- Holds the power electronics of a mobile robot above its servo driver.
- Datum: x leftward from the midline, y rearward from the body's middle.
- Rests on two level steel flanges, from |x| = 104 outward, with M4 nuts at x ±112, y 48 and 288. Frame rails stand on the same flanges from |x| = 124.
- Two circuit boards, 10 mm above the flanges: M3 holes 100 x 120 apart about (-50, 200), and 80 x 120 apart about (61, 200).
- Fuse holder: M4 at x -92, y 43 and 109. Contactor: M4 at x -10, y 43 and 101.
- Cables drop to the driver near x ±55, y 50. Others leave to the rear, or forward to the battery and past its left side. Eleven bundles, 4 to 8 mm thick, need anchoring.
- Battery ahead, up to y 10, with a wall behind it; rear wall at y 376. The top flanges of these two walls lie 12 mm below the tray and reach rearward to y 42 and forward to y 352.
- About 1 kg carried, with floor shocks. Indoors, dry.
- 500 a year.

Both long edges lie on flanges and the load is about 1 kg, so a flat sheet is stiff enough and needs no folds. I laser-cut it from 2 mm 5052 aluminium, which can stay bare in a dry robot.

It is 240 mm wide, which leaves 4 mm to each rail, and 264 mm long, from y 36 to 300. That keeps 52 mm free ahead of the rear wall's flange for cables. Two notches, 44 mm wide and 32 mm deep, let the driver's cables down at the front edge. Glued-on edging covers the notches' rear edges and the tray's rear edge, where cables bend over cut metal.

The boards stand on pressed-in standoffs in 4.2 mm holes, and the fuse and contactor screw into pressed nuts, so everything fits from above. The four mounting holes are 5.5 mm for M4, to take up the welded frame's tolerance. Each cable bundle gets a pair of 3 x 7 mm slots for a tie, so anchoring needs no extra parts.

CAD program (CadQuery, mm):

```python
"""Electronics tray."""

import cadquery as cq

SIDES = (1, -1)
CLINCH = {3: (4.2, 6.3, 1.5), 4: (5.4, 7.9, 2), 5: (6.4, 8.7, 2)}  # self-clinching nuts: shank, body, height


def grid(across, along, x=0, y=0):
    """The corners of a rectangle about (x, y)."""
    return [(x + i * across / 2, y + j * along / 2) for i in SIDES for j in SIDES]


def both(x, *ys):
    """Points on the left side, then their twins on the right."""
    return [(side * x, y) for side in SIDES for y in ys]


def about(centres, pattern):
    """A pattern of points, repeated about each centre."""
    return [(x + u, y + v) for x, y in centres for u, v in pattern]


LOOSE_HOLE = 5.5
SHEET_T = 2
TRAY, TRAY_Y, TRAY_SCREWS = (240, 264), 168, both(112, 48, 288)
TRAY_NOTCH, TRAY_NOTCHES = (44, 64, 4), both(55, TRAY_Y - TRAY[1] / 2)  # cables go down through them
STANDOFF_D = 4.2
POWER_BOARD, POWER_BOARD_AT = (110, 130), (-50, 200)
INTERFACE_BOARD, INTERFACE_BOARD_AT = (90, 130), (61, 200)
FUSE_AT = (-92, 76)
FUSE_HOLES = [(0, -33), (0, 33)]
CONTACTOR_AT = (-10, 72)
CONTACTOR_HOLES = [(0, -29), (0, 29)]
TIE_SLOT, TIE_SPAN = (3, 7), 8
TRAY_TIES = {"front": (28, 112), "can": (56, 112), "brakes": (76, 112), "mast": (96, 112), "trunk": (96, 56),
             "battery return": (-66, 86), "drive return": (-44, 86), "dock": (-84, 288), "charge": (-50, 288), "interlock": (20, 288), "rear": (61, 288)}
SWITCHGEAR_SCREWS = about([FUSE_AT], FUSE_HOLES) + about([CONTACTOR_AT], CONTACTOR_HOLES)
POWER_BOARD_HOLES, INTERFACE_BOARD_HOLES = (grid(width - 10, length - 10) for width, length in (POWER_BOARD, INTERFACE_BOARD))
BOARD_SCREWS = about([POWER_BOARD_AT], POWER_BOARD_HOLES) + about([INTERFACE_BOARD_AT], INTERFACE_BOARD_HOLES)


def windows(points, size, reach=5):
    """Cutters for openings of (width, height, corner radius) that reach to both sides of the XY plane."""
    width, height, radius = size
    return cq.Workplane("XY").pushPoints(points).box(width, height, 2 * reach).edges("|Z").fillet(radius)


def tie_bridges(points):
    """Cutters for a pair of cable tie slots at each point."""
    return windows(about(points, [(side * TIE_SPAN / 2, 0) for side in SIDES]), (*TIE_SLOT, 1))


result = (
    cq.Workplane("XY")
    .center(0, TRAY_Y)
    .rect(*TRAY)
    .extrude(SHEET_T)
    .edges("|Z")
    .fillet(5)
    .cut(windows(TRAY_NOTCHES, TRAY_NOTCH))
    .cut(tie_bridges(TRAY_TIES.values()))
    .faces(">Z")
    .workplane(origin=(0, 0, 0))
    .pushPoints(TRAY_SCREWS)
    .hole(LOOSE_HOLE)
    .pushPoints(BOARD_SCREWS)
    .hole(STANDOFF_D)
    .pushPoints(SWITCHGEAR_SCREWS)
    .hole(CLINCH[4][0])
)
```
